Once a tug's towing pin has entered a cart's socket, something must stop the cart from running forward off it under braking. That is this part's job, without power or springs.

All sizes are from the pin's nominal axis at floor level, y to the rear.
- Pin: 30 mm across, tip at z = 340. It comes from the rear and stops at y = -1.5.
- Hitch plate: z = 354 to 360, with a slot 11 mm wide from y = 12 to 140.
- Socket, under the plate: a straight lane 33 mm wide up to y = 128, then a funnel that opens to the rear.
- Pivot: an 8 mm clevis pin at y = 200, z = 372, between lugs 11 mm apart.
- Frame rails lie on the plate at y = 10 to 50 and 245 to 285, up to z = 400.
- The pin must lift it with under 5 N, so that an empty cart stays where it is.
- Play behind the pin: up to 6 mm.
- The cart can tip back onto its tail casters, which raises the socket by 17 mm. The part must still cover the pin then.
- Braking load: 2.75 kN, estimated.
- A finger from above must be able to lift it.
- 50 a year.

Gravity can do the closing, so this is a single lever, laser-cut from 10 mm S235 with a drilled 8.2 mm pivot hole. It runs with 0.5 mm on each side in the slot.

A 30° ramp begins 66 mm behind the pin's axis, so the arriving pin raises the lever with about 2 N. The nose then drops to z = 312, overlaps the pin by 28 mm, of which 11 mm remain when the cart tips, and leaves 5.5 mm of play.

Under braking, the push acts about 48 mm below the pivot and turns the nose down, never open. A heel behind the slot rests on the plate and takes that moment. The section above the heel is 23 mm deep: 2,750 x 48 / (10 x 23² / 6) = 150 MPa in bending, plus 12 MPa direct, against a yield of 235 MPa. The neck behind the nose is 11 mm deep, with a 10 mm corner radius.

A hook rises between the two rails for the finger.

CAD program (OpenSCAD, mm):

```openscad
// Hitch latch. Hangs below the pin's top only in the straight lane, and rests with its heel on the plate. A finger lifts it by its hook, to push the cart off a dead tug.

$fn = 96;

BASE = 40;
BASE_TOP = 400;
TUNNEL_H = BASE_TOP - BASE;
LATCH_T = 10;
LATCH_NOSE = 19;
LATCH_HEEL = 140;
LATCH_Y = 200;
// it still covers the pin when the cart tips onto its tail casters, and the socket rises 17
LATCH_FOOT = 312;
LATCH_NOSE_H = 12;
LATCH_RAKE = 3;
LATCH_Z = TUNNEL_H + 12;
LATCH_BOSS = 22;
// the nose stops the cart when the tug brakes, so it keeps its depth until the ramp begins behind the neck
LATCH_NECK = 56;
LATCH_NECK_R = 10;
LATCH_RAMP = 66;
LATCH_RAMP_Z = LATCH_FOOT + 7;
LATCH_HOLE = 8.2;
HOOK_R = 3;

boss_r = LATCH_BOSS / 2;
nose_top = LATCH_FOOT + LATCH_NOSE_H;

// Outline points are [y, z], or [y, z, fillet radius].
under = [
    [LATCH_NOSE + LATCH_RAKE, LATCH_FOOT],
    [LATCH_NOSE + 10, LATCH_FOOT],
    [LATCH_RAMP, LATCH_RAMP_Z],
    [LATCH_HEEL - 3, TUNNEL_H],
    [LATCH_HEEL + 12, TUNNEL_H],
    [LATCH_HEEL + 18, LATCH_Z - boss_r],
    [LATCH_Y, LATCH_Z - boss_r]
];
hook = [
    [110, LATCH_Z + boss_r, HOOK_R],
    [110, BASE_TOP, HOOK_R],
    [70, BASE_TOP, HOOK_R],
    [70, BASE_TOP - 10, HOOK_R],
    [98, BASE_TOP - 10, HOOK_R],
    [98, LATCH_Z, HOOK_R]
];
outline = concat(
    under,
    [[LATCH_Y, LATCH_Z + boss_r]],
    hook,
    [[LATCH_NECK, nose_top + 4, LATCH_NECK_R], [LATCH_NOSE, nose_top]]
);

function xy(p) = [p[0], p[1]];
function unit(v) = v / norm(v);

// Arc of radius r that rounds corner p between its neighbours a and b.
function fillet(a, p, b, r) =
    let (
        u = unit(a - p),
        v = unit(b - p),
        half = acos(u * v) / 2,
        centre = p + unit(u + v) * r / sin(half),
        start = p + u * r / tan(half) - centre,
        from = atan2(start[1], start[0]),
        sweep = (cross(u, v) < 0 ? 1 : -1) * (180 - 2 * half),
        steps = ceil($fn * abs(sweep) / 360)
    )
    [for (i = [0 : steps])
        let (angle = from + sweep * i / steps)
        centre + r * [cos(angle), sin(angle)]];

module rounded_polygon(points) {
    n = len(points);
    polygon([
        for (i = [0 : n - 1])
            let (p = points[i])
            each len(p) == 2
                ? [p]
                : fillet(xy(points[(i + n - 1) % n]), xy(p), xy(points[(i + 1) % n]), p[2])
    ]);
}

module latch() {
    rotate([90, 0, 90])
        linear_extrude(height = LATCH_T, center = true)
            difference() {
                union() {
                    rounded_polygon(outline);
                    translate([LATCH_Y, LATCH_Z]) circle(r = boss_r);
                }
                translate([LATCH_Y, LATCH_Z]) circle(d = LATCH_HOLE);
            }
}

latch();
```
